Moving table of an air slide, 3,000 a year. Datum: work face, middle of the front end; x forward, y left, z away from the payload.

- Payload 6 kg: M5 at x -14 and -74, y ±23; 5 mm pins at x -14 and -49.
- Two roller guides, 14 x 9 x 80, front ends x -10, undersides z 10. M5 screws at x -25.5, -50.5, -67, y ±21. The right one locates at y -27; the left, outer side y 27, must be pushed inward at z 14.5 and x -17, -38, -59, -80.
- Fixed rail between them: ±12 wide, underside z 10.
- Fixed cylinder above: z 20, and z 21 beyond y ±32.5.
- End plate in front: M4 at (y, z) ±32.5, 14 and ±19.5, 5.5; 3 mm dowels at ±9, 4.5.
- 8.5 mm bolt heads pass through at x -24 and -79.
- Dog of the optional stroke adjuster on the right side: seat at y -36, 25 long about x -73.5; M6 at x -67.5 and -79.5, z 13.5.
- 74 N·m of pitching at the stops.
- Room: 80 wide, 95 long.

A channel for the guides runs the whole length, so the table is an extrusion in 6063-T6, sawn, milled where it must be true, and hard anodised.

The floor is 10 mm thick under the guides, which gives the M5 threads two diameters. Between the guides its surface drops to z 9, so the rail clears it by 1 mm. The right wall, 11 mm thick, is the reference for one guide. The dog's seat, 2 mm deep in its outer side, leaves 9 mm there. The left wall stands 0.5 mm off the other guide and has four M4 threads at roller height for the screws that push it inward.

The payload sits on two pads 0.5 mm proud, so only these need to be flat. Access holes of 11 mm let the bolt heads through.

The walls' tops follow the step under the cylinder with 0.5 mm of clearance. In front, two reamed holes take the dowels in the floor, and the M4 threads are 8.6 deep.

CAD program (build123d, mm):

```python
"""Table."""

import math
from build123d import *

STROKE = 40
WIDTH, HEIGHT = 76, 50
LEAD = 0.3  # chamfer at mouths and ends
COAT = 0.03  # what hard anodising takes from a hole; seats for standard sizes are cut that much over
PITCH = {3: 0.5, 4: 0.7, 5: 0.8, 6: 1}  # ISO coarse threads
CORNER_R = 0.5
MOUNT_X = (15, 70)
PIN_D = 5 + COAT
PIN_DEEP = 5
PIN_SLOT = 6
PIN_PITCH = 35
SEAT_M = 6
SEAT_THREAD = 6.5
TABLE_L, TABLE_H, TABLE_X = 93, 20.5, 134
PAD_Y, PAD_H, CORNER = (15, 30.5), 0.5, 2.5  # work face
FLOOR, FLOOR_RELIEF = 10, 1
LIP_Y, LIP_H = 33, 1
MARK_R, MARK_DEEP, TABLE_MARK_Y = 1.5, 0.3, 30.5  # grooves that tell the profiles apart
PRELOAD_GAP = 0.5
PRELOAD_M = 4
PRELOAD_X = (-7, -28, -49, -70)  # from the guide's front end, on solid bar between its counterbores
WORK_X, WORK_Y, WORK_M = (-14, -74), 23, 5
ACCESS_D = 11
ACCESS_X = [x + STROKE - TABLE_X for x in MOUNT_X]  # in line with the cylinder's mounting bolts when the table is home
DOG_X, DOG_W, DOG_DEEP, DOG_PITCH, DOG_Z = -73.5, 25, 2, 12, 13.5  # seat of the adjuster's dog
PLATE_SCREWS = [(s * y, z) for y, z in ((32.5, 14), (19.5, 5.5)) for s in (-1, 1)]
PLATE_M = 4
PLATE_THREAD, PLATE_DRILL = 8.6, 9.8
DOWELS = [(y, 4.5) for y in (-9, 9)]
DOWEL_D = 3  # not cut over: the dowels are pressed in, 0.03 tight once the table is coated
DOWEL_L = 10
TRACK_Z = 14.5
GUIDE_W = 14
GUIDE_Y = 13
GUIDE_SET_BACK = 10
GUIDE_SCREW_Y = 21
GUIDE_SCREW_X = (-15.5, -40.5, -57)  # from the front end
GUIDE_M = 5
CHANNEL_Y = GUIDE_Y + GUIDE_W
DOWN = (Align.CENTER, Align.CENTER, Align.MAX)
DRILL_POINT, REAM_STOCK, REAM_ROOM = 140, 0.2, 0.6


def facing(normal, points):
    """Places on a face that looks along normal."""
    return Locations(*[Plane(point, z_dir=normal) for point in points])


def point_length(d):
    return d / 2 / math.tan(math.radians(DRILL_POINT / 2))


def plain_hole(d, depth, lead=LEAD):
    CounterSinkHole(d / 2, d / 2 + lead, depth, counter_sink_angle=90)


def drilled_hole(d, depth):
    """A blind hole that ends in the drill's point."""
    Cylinder(d / 2, depth, align=DOWN, mode=Mode.SUBTRACT)
    with Locations((0, 0, -depth)):
        Cone(0, d / 2, point_length(d), align=DOWN, mode=Mode.SUBTRACT)


def tapped_hole(m, thread, drill, lead=LEAD):
    plain_hole(m, thread, lead)
    drilled_hole(m - PITCH[m], drill)


def reamed_hole(d, depth):
    plain_hole(d, depth)
    drilled_hole(round(d - REAM_STOCK, 1), depth + REAM_ROOM)


def pin_slot(face, length, width, depth):
    """A short slot along the x of that face, with a chamfered mouth."""
    with BuildSketch(face, mode=Mode.PRIVATE) as slot:
        SlotOverall(length, width)
    extrude(slot.sketch, amount=-depth, mode=Mode.SUBTRACT)
    with BuildSketch(face.offset(-LEAD), mode=Mode.PRIVATE) as mouth:
        SlotOverall(length, width)
    extrude(mouth.sketch, amount=LEAD, taper=-45, mode=Mode.SUBTRACT)


def near(sketch, *points):
    """The corners of a sketch that lie nearest to these points."""
    return [sketch.vertices().sort_by_distance((*point, 0))[0] for point in points]


def table_section(face=0, floor=FLOOR, wall=CHANNEL_Y):
    """The table across the guides. With other arguments it is the extrusion, before its faces are cut."""
    edge, step = WIDTH / 2, TABLE_H - LIP_H

    def half(side, wall_y):
        corners = [(PAD_Y[0], PAD_H), (PAD_Y[0], face), (PAD_Y[1], face), (PAD_Y[1], PAD_H), (edge - CORNER, PAD_H), (edge, PAD_H + CORNER), (edge, TABLE_H),
                   (LIP_Y, TABLE_H), (LIP_Y, step), (wall_y, step), (wall_y, floor), (GUIDE_Y, floor), (GUIDE_Y, FLOOR - FLOOR_RELIEF)]
        return [(side * y, z) for y, z in corners]

    with BuildSketch() as section:
        Polygon(*half(1, CHANNEL_Y + PRELOAD_GAP), *half(-1, wall)[::-1], align=None)
        fillet(near(section, *[(s * GUIDE_Y, FLOOR - FLOOR_RELIEF) for s in (-1, 1)], *[(s * LIP_Y, step) for s in (-1, 1)]), CORNER_R)
        with Locations(*[(s * TABLE_MARK_Y, step + MARK_R - MARK_DEEP) for s in (-1, 1)]):
            Circle(MARK_R, mode=Mode.SUBTRACT)
    return section.sketch


screw_x = [x - GUIDE_SET_BACK for x in GUIDE_SCREW_X]
with BuildPart() as table:
    extrude(Plane.YZ * table_section(), TABLE_L, dir=(-1, 0, 0))
    # Work face
    with facing((0, 0, -1), [(x, s * WORK_Y, 0) for x in WORK_X for s in (-1, 1)]):
        plain_hole(WORK_M, FLOOR)
    with facing((0, 0, -1), [(x, 0, PAD_H) for x in ACCESS_X]):
        plain_hole(ACCESS_D, FLOOR)
    with facing((0, 0, -1), [(WORK_X[0], 0, PAD_H)]):
        reamed_hole(PIN_D, PIN_DEEP)
    pin_slot(Plane((WORK_X[0] - PIN_PITCH, 0, PAD_H), (1, 0, 0), (0, 0, -1)), PIN_SLOT, PIN_D, PIN_DEEP)
    # Threads of the guide screws and the preload screws
    with Locations(*[(x, s * GUIDE_SCREW_Y, FLOOR) for x in screw_x for s in (-1, 1)]):
        plain_hole(GUIDE_M, FLOOR)
    with facing((0, 1, 0), [(x - GUIDE_SET_BACK, WIDTH / 2, TRACK_Z) for x in PRELOAD_X]):
        plain_hole(PRELOAD_M, WIDTH / 2 - CHANNEL_Y)
    # Dog seat
    with Locations((DOG_X, -WIDTH / 2, 0)):
        Box(DOG_W, 2 * DOG_DEEP, HEIGHT, mode=Mode.SUBTRACT)
    with facing((0, -1, 0), [(DOG_X + s * DOG_PITCH / 2, DOG_DEEP - WIDTH / 2, DOG_Z) for s in (-1, 1)]):
        plain_hole(SEAT_M, SEAT_THREAD)
        Hole((SEAT_M - PITCH[SEAT_M]) / 2, WIDTH / 2 - CHANNEL_Y)
    # Front end
    with facing((1, 0, 0), [(0, y, z) for y, z in PLATE_SCREWS]):
        tapped_hole(PLATE_M, PLATE_THREAD, PLATE_DRILL)
    with facing((1, 0, 0), [(0, y, z) for y, z in DOWELS]):
        reamed_hole(DOWEL_D, DOWEL_L / 2)

result = table.part
```
